- Purpose: joins a ball bearing to the end of a conveyor roller's tube and holds the bearing's parts together.
- Heights are from the plane of the balls, positive towards the roller's end.
- Tube: 38 mm seat with a square step at −7 mm, where the bore narrows to 37 mm. After fitting, its lip is curled over this part from +5 mm, on a 3 mm inside radius.
- Outer track: two rings, 36.11 mm outside, stacked from −5 to +5 mm. They must be centred, turn with this part and be clamped endwise, though the stack's height scatters.
- Dust shield: 35.9 mm outside, 2 mm corner radius, edge at +5 mm, shoulder at +7 mm. Inside 31.4 mm diameter it rises to +8 mm and must show.
- Nothing above +9 mm.
- Load: 250 N radial, and up to 17 N endwise from a spring.
- Dry halls. 100,000 a year.

Between the 38 mm seat and the 36.11 mm rings there is just under 1 mm of room. A 1 mm wall fills it tightly and suits a drawn cup in soft DC01 sheet, zinc plated. It measures 38.05 mm outside and 36.05 mm inside, so it is tight in the tube and on the rings.

The closed end is pierced to 31.5 mm. That leaves a narrow rim at +8 mm which holds the shield's shoulder and clears its raised face. The 3 mm outer corner gives the tube's lip a form to lie on.

The open edge stands on the tube's step at −7 mm, 2 mm behind the rings. From that spare length I stake eight lugs, 3 mm wide and 1 mm high, 0.5 mm into the bore. Staked against the stack wherever it ends, they take up its scatter. The notches they leave are 0.5 mm deep, so the outer half of the wall still stands on the step.

CAD program (build123d, mm):

```python
"""Casing. Cup whose open end stands on the tube's step; lugs staked from that end press the race halves home."""

from build123d import *

SEAT_D, SEAT_R = 38, 0.2  # counterbore with a square step for the casing's edge
CASING_TOP, RIM_D, CORNER_R = 8, 31.5, 3
CASING_T = 1
LUGS, LUG_W, LUG_T, LUG_H = 8, 3, 0.5, 1  # staked from the casing's bore
PRESS_FIT = 0.05  # casing in the tube, sized after filling; the zinc adds 0.03
CASING_D = SEAT_D + PRESS_FIT
CASING_BORE = CASING_D - 2 * CASING_T
SKIRT_H = CASING_TOP - CORNER_R
CASING_BACK = -SKIRT_H - 2 * LUG_H


def casing_form(skin, mouth=CASING_BACK):
    """All that lies within the casing's outside (skin 0) or inside (skin CASING_T)."""
    with BuildPart() as form:
        with BuildSketch(Plane.XY.offset(mouth)):
            Circle(CASING_D / 2 - skin)
        extrude(amount=CASING_TOP - skin - mouth)
        fillet(form.edges().sort_by(Axis.Z)[-1], CORNER_R - skin)
    return form.part


def casing_cup():
    """The drawn cup before staking; what is left of its floor is the narrow outer rim."""
    outside, inside = casing_form(0), casing_form(CASING_T)
    with BuildPart() as cup:
        add(outside)
        add(inside, mode=Mode.SUBTRACT)
        Hole(RIM_D / 2)
        fillet(cup.edges().group_by(Axis.Z)[0], SEAT_R)
    return cup.part


cup = casing_cup()
with BuildPart() as casing:
    add(cup)
    for height, mode in ((CASING_BACK, Mode.SUBTRACT), (CASING_BACK + LUG_H, Mode.ADD)):
        with BuildSketch(Plane.XY.offset(height)):
            with PolarLocations(CASING_BORE / 2, LUGS):
                Rectangle(2 * LUG_T, LUG_W)
        extrude(amount=LUG_H, mode=mode)

result = casing.part
```
